Please design the front of a pair of black sunglasses; we need 200,000 a year. It carries two lenses, two hinges and the wearer's nose. Datum: middle of its face, x sideways, y back, z up.

- Lenses: 1.8 mm thick with a 110 degree V edge, shaped to suit your openings. Each eye needs 45 x 25 mm of view, centred near x = 36.
- Hinges: pivots at x = ±64.9, y = 16.25, z = 4. Each fork needs a flat seat 3.5 mm in front of the pivot, turned 15 degrees to face inward. In the seat it buries a 5.5 x 6 x 0.3 mm plate, a 3 x 4 mm neck, and a 5 x 9 x 0.6 mm foot 1.7 mm down.
- Temples: their ends, 15 mm high, press on the same seat 4.2 to 5 mm outboard of the pivot.
- Load: 73 N pull on each hinge, about half of that for hours.
- Nose flanks splay 20 to 35 degrees.
- Moulds strip 0.25 mm of undercut at most. Overall width: 160 mm at most.

The hinge pull and the long wear settle the material: polycarbonate, injection moulded round both forks and then tumbled. The fork's foot has 5 x 9 - 3 x 4 = 33 mm² of undercut, so 73 N gives 2.2 MPa.

The body is a 4 mm shell on a 265 mm radius, about 145 mm wide. A land 8.5 x 15 mm behind each end piece seats the hinge and stops the temple. The mould opens front to back, so the outline has 1 degree of draft and the openings 2 to 3.

The lens groove is a 120 degree V, a little wider than the lens edge. Only 0.25 mm strips, so one lip is 0.25 mm and the other 0.55. The front lip is the full one at the lens's ends, the rear one along the upper and lower rims; both are low in the corners.

The nose pads stand 5 mm behind the rims. Their faces are crowned about 25 degrees to suit the range of noses, and run out below on a 6 mm hollow arc, as the rim is stretched there.

The model, in FreeCAD:

```python
"""Front."""

import FreeCAD as App
import Part
from FreeCAD import Vector
from math import cos, radians, sin, sqrt, tan

DRAFT = 1
BASE_R = 265  # face, back and lenses are concentric spheres, the optician's base 2
FRONT_T, FRONT_DEPTH = 4, 15
FRONT_EDGE, RIM_EDGE = 0.8, 0.4
OUTLINE = [(0, 9, 8.5), (12.6, 17.9, 20), (42, 20.7, 175), (72.3, 15.8, 8), (72.6, 2, 50),
           (69.4, -12.6, 14), (44, -21.3, 70), (15, -17, 21), (5.3, 2.2, 2.5)]
OPENING = [(8.4, 12.8, 8.5), (36, 16.5, 130), (61.7, 13.2, 8), (61.4, -11, 12), (39.7, -16, 60),
           (18.8, -13.5, 17), (11.7, -1.2, 25)]
RIM_DRAFT = 3  # the openings widen from the groove toward face and back
GROOVE_AT, GROOVE_DEEP, GROOVE_ANGLE = FRONT_T / 2, 0.55, 120
LOW_LIP = 0.25
PAD_AT, PAD_LEAN = (8.7, -4), 27  # on the rim's edge beside the nose
PAD_R, PAD_HIGH, PAD_ROOT = 8, 5, 3.8
PAD_SPLAY, PAD_CROWN, PAD_EDGE = 25, 10, 0.5  # the crowned face suits noses with flanks of 20 to 35 degrees
PAD_BLEND, PAD_TURN = 6, 47  # so many degrees below its crest, the pad runs out into the rim on a hollow arc
LAND_W, LAND_HIGH, MITRE = 8.5, 0.4, 15  # hinge seat and open stop
TEMPLE_H = 15
TEMPLE_T = 3.5
TEMPLE_EDGE = 0.8
TEMPLE_IN = 2.4  # pivot to inner face, room for the screwdriver
PIVOT_X, PIVOT_Z, FORK_REACH = 64.9, 4, 3.5  # the pivot stands so far off the land
BARREL_H = 5
EAR_H, KNUCKLE_H, SLOT_PLAY = 0.8, 1, 0.02  # the lowest ear, which is tapped, takes the rest of the barrel
PLATE_H, PLATE_T, NECK_W, FOOT_T, ANCHOR_R = 6, 0.3, 3, 0.6, 0.25
FORK_PLATE_W, FORK_FOOT_W, FORK_FOOT_H, FORK_FOOT_AT = 5.5, 5, 9, 1.7
KNUCKLE_PITCH = KNUCKLE_H + EAR_H + 2 * SLOT_PLAY
FORK_TOP = KNUCKLE_PITCH + EAR_H / 2
UPRIGHT = App.Rotation(Vector(1, 0, 0), 90)


def behind(x, z, depth):
    """The point that lies so deep behind the front's face."""
    return Vector(x, BASE_R - sqrt((BASE_R - depth) ** 2 - x * x - z * z), z)


def deeper(depth):
    """All that lies deeper than this behind the front's face."""
    return Part.makeSphere(BASE_R - depth, Vector(0, BASE_R, 0))


def pair(feature):
    """A feature of the right side, and its mirror image."""
    return [feature, feature.mirror(Vector(0, 0, 0), Vector(1, 0, 0))]


def line(start, end):
    """A straight edge."""
    return Part.LineSegment(start, end).toShape()


def arc(centre, start, end):
    """The shorter arc about the centre from start to end."""
    middle = centre + (start + end - centre * 2).normalize() * (start - centre).Length
    return Part.Arc(start, middle, end).toShape()


def rounded(corners, inset=0):
    """A closed wire in the XY plane through corners (x, y, radius); an inset narrows it if they run clockwise."""
    points = [Vector(x, y, 0) for x, y, _ in corners]
    arcs = []
    for i, (_, _, radius) in enumerate(corners):
        corner = points[i]
        back = (points[i - 1] - corner).normalize()
        ahead = (points[(i + 1) % len(points)] - corner).normalize()
        half = back.getAngle(ahead) / 2
        centre = corner + (back + ahead).normalize() * (radius / sin(half))
        convex = back.cross(ahead).z > 0
        scale = (radius - inset if convex else radius + inset) / radius
        start = centre + (corner + back * (radius / tan(half)) - centre) * scale
        end = centre + (corner + ahead * (radius / tan(half)) - centre) * scale
        arcs.append((centre, start, end))
    edges = []
    for i, (centre, start, end) in enumerate(arcs):
        edges += [line(arcs[i - 1][2], start), arc(centre, start, end)]
    return Part.Wire(edges)


def stations(wire, count):
    """Points spaced evenly along a closed wire, each with its tangent."""
    step, run, found = wire.Length / count, 0, []
    for edge in wire.OrderedEdges:
        while len(found) < count and len(found) * step < run + edge.Length:
            at = edge.getParameterByLength(len(found) * step - run)
            found.append((edge.valueAt(at), edge.tangentAt(at)))
        run += edge.Length
    return found


def lips(outward):
    """Heights of the groove's front and rear lip where the opening's edge faces that way; both are low in the corners."""
    endwise = sin(radians(90) * (outward.x ** 2 - outward.y ** 2))
    return [LOW_LIP + (GROOVE_DEEP - LOW_LIP) * max(way * endwise, 0) ** 2 for way in (1, -1)]


def vee_plug():
    """A plug through the right opening with a V ridge."""
    count = 72
    slope, flare = tan(radians(GROOVE_ANGLE / 2)), GROOVE_AT * tan(radians(RIM_DRAFT))
    sections = []
    for point, tangent in stations(rounded(OPENING), count):
        outward = Vector(0, 0, 1).cross(tangent)
        fore, aft = lips(outward)
        rows = [(-1, flare), (GROOVE_AT - fore * slope, 0), (GROOVE_AT, fore),
                (GROOVE_AT + aft * slope, fore - aft), (FRONT_T + 1, fore - aft + flare)]
        points = [behind(point.x + outward.x * out, point.y + outward.y * out, depth) for depth, out in rows]
        sections.append([Vector(points[0].x, -FRONT_T, points[0].z), *points,
                         Vector(points[-1].x, FRONT_DEPTH, points[-1].z)])
    wires = []
    for points in zip(*sections):
        ring = Part.BSplineCurve()
        ring.interpolate(Points=list(points), PeriodicFlag=True,
                         Parameters=[float(k) for k in range(count + 1)])
        length = ring.length()
        cuts = [0, *(ring.parameterAtDistance(length * k / 4, 0) for k in (1, 2, 3)), count]
        wires.append(Part.Wire([ring.toShape(a, b) for a, b in zip(cuts, cuts[1:])]))
    return Part.makeLoft(wires, True, True)


def nose_pad():
    """A segment of a disc behind the right inner rim; its face runs on from the rim's edge and splays with the nose."""
    rise, lean = PAD_HIGH + FRONT_EDGE, radians(DRAFT)
    root, crest = Vector(0, PAD_R - rise, 0), Vector(rise * tan(radians(PAD_SPLAY)), PAD_R, 0)
    heel = Vector(PAD_ROOT, PAD_R - rise, 0)
    chord = crest - root
    crown = (root + crest) * 0.5 + Vector(chord.y, -chord.x, 0).normalize() * sqrt(
        PAD_CROWN ** 2 - (chord.Length / 2) ** 2
    )

    # Centres of the two rounded edges along the crest
    y = PAD_R - PAD_EDGE
    near = Vector(crown.x - sqrt((PAD_CROWN - PAD_EDGE) ** 2 - (y - crown.y) ** 2), y, 0)
    far = Vector(PAD_ROOT - (rise - PAD_EDGE) * tan(lean) - PAD_EDGE / cos(lean), y, 0)
    up = Vector(0, PAD_EDGE, 0)
    near_end = crown + (near - crown).normalize() * PAD_CROWN
    far_end = far + Vector(cos(lean), sin(lean), 0) * PAD_EDGE

    section = Part.Face(Part.Wire([
        arc(crown, root, near_end),
        arc(near, near_end, near + up),
        line(near + up, far + up),
        arc(far, far + up, far_end),
        line(far_end, heel),
        line(heel, root),
    ]))
    disc = section.revolve(Vector(0, 0, 0), Vector(1, 0, 0), 180)
    runout = section.revolve(Vector(0, PAD_R + PAD_BLEND, 0), Vector(1, 0, 0), PAD_TURN)
    pad = disc.fuse(runout)
    pad.Placement = App.Placement(
        behind(*PAD_AT, FRONT_T + PAD_HIGH - PAD_R),
        App.Rotation(Vector(0, 1, 0), -PAD_LEAN) * App.Rotation(Vector(1, 0, 0), -PAD_TURN),
    )
    return pad.common(deeper(FRONT_T - FRONT_EDGE + 0.1))


# The plane behind the right end piece on which the open temple's end bears
LAND_AT = behind(PIVOT_X + TEMPLE_IN + TEMPLE_T - LAND_W / 2, PIVOT_Z, FRONT_T + LAND_HIGH)
LAND_TURN = App.Rotation(Vector(0, 0, 1), MITRE)
PIVOT_Y = LAND_AT.y + FORK_REACH / cos(radians(MITRE)) + (PIVOT_X - LAND_AT.x) * tan(radians(MITRE))


def hinge_land():
    """The right hinge seat, run forward into the end piece."""
    w, h = LAND_W / 2, TEMPLE_H / 2
    seat = rounded([(x, y, TEMPLE_EDGE) for x, y in ((-w, -h), (w, -h), (w, h), (-w, h))])
    seat.Placement = App.Placement(LAND_AT, LAND_TURN * UPRIGHT)
    return Part.Face(seat).extrude(Vector(0, -FRONT_T / 2, 0))


def slab(width, height, thick, depth):
    """A block with rounded corners that begins so deep under the fork's face."""
    middle = FORK_TOP - BARREL_H / 2
    box = Part.makeBox(width, thick, height,
                       Vector(-width / 2, -FORK_REACH - depth - thick, middle - height / 2))
    corners = [e for e in box.Edges if abs(e.tangentAt(e.FirstParameter).y) > 0.9]
    return box.makeFillet(FOOT_T, corners)


def anchor():
    """What lies in the plastic under the fork's face: plate, neck and foot."""
    foot = slab(FORK_FOOT_W, FORK_FOOT_H, FOOT_T, FORK_FOOT_AT)
    foot = foot.makeFillet(
        ANCHOR_R, [e for f in foot.Faces if abs(f.normalAt(0, 0).y) > 0.9 for e in f.Edges]
    )
    plate = slab(FORK_PLATE_W, PLATE_H, PLATE_T, 0)
    plate = plate.makeFillet(ANCHOR_R, min(plate.Faces, key=lambda f: f.CenterOfMass.y).Edges)
    neck = slab(NECK_W, BARREL_H - 1, FORK_FOOT_AT, 0)
    return neck.fuse(plate).fuse(foot)


corners = OUTLINE + [(-x, z, r) for x, z, r in OUTLINE[:0:-1]]
rear = rounded(corners)
rear.Placement = App.Placement(Vector(0, FRONT_DEPTH, 0), UPRIGHT)
fore = rounded(corners, (FRONT_DEPTH + 1) * tan(radians(DRAFT)))
fore.Placement = App.Placement(Vector(0, -1, 0), UPRIGHT)
front = Part.makeLoft([rear, fore], True, True).common(deeper(0)).cut(deeper(FRONT_T))
front = front.makeFillet(
    FRONT_EDGE, [e for f in front.Faces if isinstance(f.Surface, Part.Sphere) for e in f.Edges]
)

# Lens openings with their grooves
front = front.cut(pair(vee_plug()))
rims = [e for f in front.Faces if isinstance(f.Surface, Part.Sphere)
        for w in f.Wires if not w.isSame(f.OuterWire) for e in w.Edges]
front = front.makeFillet(RIM_EDGE, rims)

# Nose pads and hinge lands
front = front.fuse(pair(nose_pad())).fuse(pair(hinge_land()))

# Room of the forks
forks = pair(anchor())
for fork, side in zip(forks, (1, -1)):
    fork.Placement = App.Placement(
        Vector(side * PIVOT_X, PIVOT_Y, PIVOT_Z), App.Rotation(Vector(0, 0, 1), side * MITRE)
    )
result = front.cut(forks)
Part.show(result)
```
